A cable chain ends behind a travelling slide and has to be carried along by it. Datum: x outward from the slide's side face, y backward from the slide's back, z from the lower of two M4 threads in that side face.

- Threads at y = −9, z = 0 and 21. The side face runs from y = −18 to 0.
- Chain bracket: flat foot at z = 37.5, from x = 11.5 to 33.5; M4 bolts at x = 25, y = 98.5 and 129.5, and a cable-tie bolt at x = 17.5, y = 114.
- The chain's last link begins at x = 34.5. Its lower run passes underneath, between y = 85 and 143, with its top at z = −18.
- Load: 10 N in any direction at the bracket, from the chain's weight and from starting and stopping.
- Indoor use, no sharp edges near the cables.
- 300 a year.

The chain stands 123 mm behind the screws and a little to the side, so the arm is an angle: an upright web on the slide and a level shelf under the bracket. One bend in 2.5 mm S235 sheet makes both, and each stiffens the other. It is laser-cut and powder coated.

At the slide the web and bend are 45.5 mm high, which covers both screws. Behind the slide the web tapers to 16.5 mm, well above the chain's lower run. At the start of that narrow part 10 N × 80 mm = 800 N mm acts; the web strip alone, with 113 mm³, sees 7 N/mm². Under a vertical load the screws, 21 mm apart, take about 60 N each. A sideways pull tips the web about the front edge of the side face, 9 mm from the screws: 10 N × 132 mm / 9 mm = 147 N, or about 73 N each, which is still little for M4.

The shelf ends at x = 32.5, 2 mm short of the last link. At its rear it runs on past the web to y = 137, to hold the second bracket bolt. Outer corners are rounded for the cables.

The model, in CadQuery:

```python
"""Y chain arm. A narrow angle from the side of the Z base, the brief's slide, back to the chain's moving end.

Drawn where it stands in the robot: the brief's datum lies at (121.5, 106, 241), and the axes point the same way.
"""

import math
import cadquery as cq

SIDES = (1, -1)
CLEARANCE = {3: 3.4, 4: 4.5, 5: 5.5, 6: 6.6}
TRAY_SHEET = 2.5
PIN_HEIGHT = 12.5
BRACKET_FROM = -35
BRACKET_HOLES = (-21.5, 15.5)
BRACKET_TIE = -29
PAD_HALF = 23
CHAIN_END = cq.Vector(168, 220, 291)
Y_ARM_TOP = CHAIN_END.z - PIN_HEIGHT
Y_ARM_FROM, Y_ARM_SIDE, Y_ARM_FRONT, Y_ARM_BACK = 121.5, 154, 85, 223
Y_ARM_FOOT, Y_ARM_KNEE, Y_ARM_BOLTS = (109, 233), (140, 262), (241, 262)  # its web, on the side of the Z base
Y_ARM_HOLES = [(97, z) for z in Y_ARM_BOLTS]

t, end = TRAY_SHEET, CHAIN_END
edge, root, pad = Y_ARM_FROM + 2 * t, Y_ARM_TOP - 2 * t, end.x + BRACKET_FROM

web = (
    cq.Workplane("YZ", origin=(Y_ARM_FROM, 0, 0))
    .polyline([(Y_ARM_FRONT, Y_ARM_FOOT[1]), Y_ARM_FOOT, Y_ARM_KNEE, (Y_ARM_BACK, Y_ARM_KNEE[1]),
               (Y_ARM_BACK, root), (Y_ARM_FRONT, root)])
    .close()
    .extrude(t)
    .edges("|X").edges("<Z").fillet(3)
    .edges("|X").edges(cq.selectors.NearestToPointSelector((Y_ARM_FROM + t / 2, Y_ARM_BACK, Y_ARM_KNEE[1]))).fillet(3)
    .edges("|X").edges(cq.selectors.NearestToPointSelector((Y_ARM_FROM + t / 2, *Y_ARM_KNEE))).fillet(5)
)

# A right-angle bend with an inside radius of one thickness.
diagonal = math.sqrt(0.5)
fold = (
    cq.Workplane("XZ", origin=(0, Y_ARM_BACK, 0))
    .moveTo(edge - 2 * t, root)
    .threePointArc((edge - 2 * t * diagonal, root + 2 * t * diagonal), (edge, root + 2 * t))
    .lineTo(edge, root + t)
    .threePointArc((edge - t * diagonal, root + t * diagonal), (edge - t, root))
    .close()
    .extrude(Y_ARM_BACK - Y_ARM_FRONT)
)

shelf = (
    cq.Workplane("XY", origin=(0, 0, Y_ARM_TOP))
    .polyline([(edge, Y_ARM_FRONT), (Y_ARM_SIDE, Y_ARM_FRONT), (Y_ARM_SIDE, end.y + PAD_HALF),
               (pad + 2 * t, end.y + PAD_HALF), (pad, Y_ARM_BACK), (edge, Y_ARM_BACK)])
    .close()
    .extrude(-t)
    .edges("|Z").edges(">X").edges("<Y").fillet(1)
    .edges("|Z").edges(">Y").fillet(2)
    .edges("|Z").edges(cq.selectors.NearestToPointSelector((pad, Y_ARM_BACK, Y_ARM_TOP - t / 2))).fillet(2)
)

web_holes = (
    cq.Workplane("YZ", origin=(Y_ARM_FROM, 0, 0))
    .pushPoints(Y_ARM_HOLES)
    .circle(CLEARANCE[4] / 2)
    .extrude(t)
)

# Two for the bracket, and the middle one for the cable tie.
bracket_holes = (
    cq.Workplane("XY", origin=(end.x, end.y, Y_ARM_TOP))
    .pushPoints([*[(BRACKET_HOLES[0], side * BRACKET_HOLES[1]) for side in SIDES], (BRACKET_TIE, 0)])
    .circle(CLEARANCE[4] / 2)
    .extrude(-t)
)

result = web.union(fold).union(shelf).cut(web_holes).cut(bracket_holes)
```
